A lathe's chip belt needs a floor to its casing, one that also guides the falling chips into a bin. Heights are from the shop floor, distances from the machine's front. The belt's middle line runs level at 99 mm, turns up by 60 degrees on a 300 mm radius (the straight lines would meet at 2,003) and ends at a shaft at 2,444, 863 mm high. The belt's side wings reach 84 mm below that line. Under the level run lies a tank floor at 11 mm. The casing's side plates are 740 mm apart. The floor starts at 350, behind the belt's tensioner. The bin's rim is at 392 mm, from 2,410 to 2,612. Wet steel chips and coolant, two shifts a day; 60 a year.

Under the level run there are only 4 mm between the belt's wings and the tank. A 3 mm sheet lying on the tank floor leaves 1 mm, so that thickness is as much as fits, and I keep it all the way.

The pan is one strip of S235, 740 mm wide, that fills the space between the side plates and is welded to them. It follows the belt at 85 mm from its middle line, which makes the radius at the foot 385 mm: wide enough to form in small steps on the press brake. Flat, it is about 2.5 m long and comes out of one 3 m sheet, so there is no cross seam for chips to catch on.

Short of the head shaft the pan turns over a rounded nose of 28 mm and drops straight down to 400 mm, 8 mm above the bin's rim. That leg is the chute's front wall. It stands at 2,423, inside the bin's front edge, so what falls off the belt, or drips down the wall, lands in the bin.

CAD program (build123d, mm):

```python
"""Chip pan. Runs under the belt, and turns down short of the head, where the chips fall."""

import math
from build123d import *

T_FRAME = 3
CHIP_X = 370
CHIP_R = 88
TRACK_START = 350
CHIP_LINE = [(265, 99), (2003, 99, 300), (2444, 863)]  # tail, foot of the 60 degree rise, head
PAN_SHORT = 190
PAN_NOSE_R = 28
DISCHARGE_Z = 400


def outline(points):
    """A face through corners (u, v), or (u, v, radius) where they are rounded."""
    corners, turns = [Vector(*p[:2]) for p in points], []
    for k, (p, given) in enumerate(zip(corners, points)):
        a, b = (corners[k - 1] - p).normalized(), (corners[(k + 1) % len(corners)] - p).normalized()
        r, half = given[2] if len(given) > 2 else 0, math.radians(a.get_angle(b)) / 2
        turns.append((p + a * (r / math.tan(half)), p + (a + b).normalized() * (r / math.sin(half) - r), p + b * (r / math.tan(half))) if r > 0 else (p, None, p))
    edges = []
    for (a, middle, b), (following, _, _) in zip(turns, turns[1:] + turns[:1]):
        if middle is not None:
            edges.append(Edge.make_three_point_arc(a, middle, b))
        if (following - b).length > 1e-6:
            edges.append(Edge.make_line(b, following))
    return Face(Wire(edges))


def both(half):
    return -half, half


def beside(line, by, t=0):
    """The line moved to its right. Corners without a radius are bends of sheet t with an inside radius of t."""
    points, out = [Vector(*p[:2]) for p in line], []
    runs = [(b - a).normalized() for a, b in zip(points, points[1:])]
    for k, p in enumerate(points):
        a, b = runs[max(k - 1, 0)], runs[min(k, len(runs) - 1)]
        q = p + Vector(a.Y + b.Y, -a.X - b.X) * (by / (1 + a.dot(b)))
        turn = 0 if k in (0, len(points) - 1) else math.copysign(1, a.cross(b).Z)
        r = line[k][2] if len(line[k]) > 2 else 2 * t if turn < 0 else t
        out.append((q.X, q.Y, max(r + turn * by, 0) if turn and r else 0))
    return out


def strip(line, a, b, t=0):
    """The outline between two parallels of a line."""
    return beside(line, a, t) + beside(line, b, t)[::-1]


def prism(plane, points, span, mode=Mode.ADD):
    extrude(plane.offset(min(span)) * outline(points), abs(span[1] - span[0]), dir=plane.z_dir, mode=mode)


def side_view(points, x, mode=Mode.ADD):
    prism(Plane.YZ, points, x, mode)


RISE = (Vector(*CHIP_LINE[2]) - Vector(*CHIP_LINE[1][:2])).normalized()


def chip_line(start, short):
    """From y = start to so far short of the head."""
    end = Vector(*CHIP_LINE[2]) - RISE * short
    return [(start, CHIP_LINE[0][1]), CHIP_LINE[1], (end.X, end.Y)]


def pan_line(start):
    """The pan's inside, up the rise and round its nose down to the bin."""
    *run, (y, z, _) = beside(chip_line(start, PAN_SHORT), CHIP_R - T_FRAME)
    return [*run, (y, z, PAN_NOSE_R), (y, DISCHARGE_Z)]


with BuildPart() as pan:
    side_view(strip(pan_line(TRACK_START), 0, T_FRAME), both(CHIP_X))

result = pan.part
```
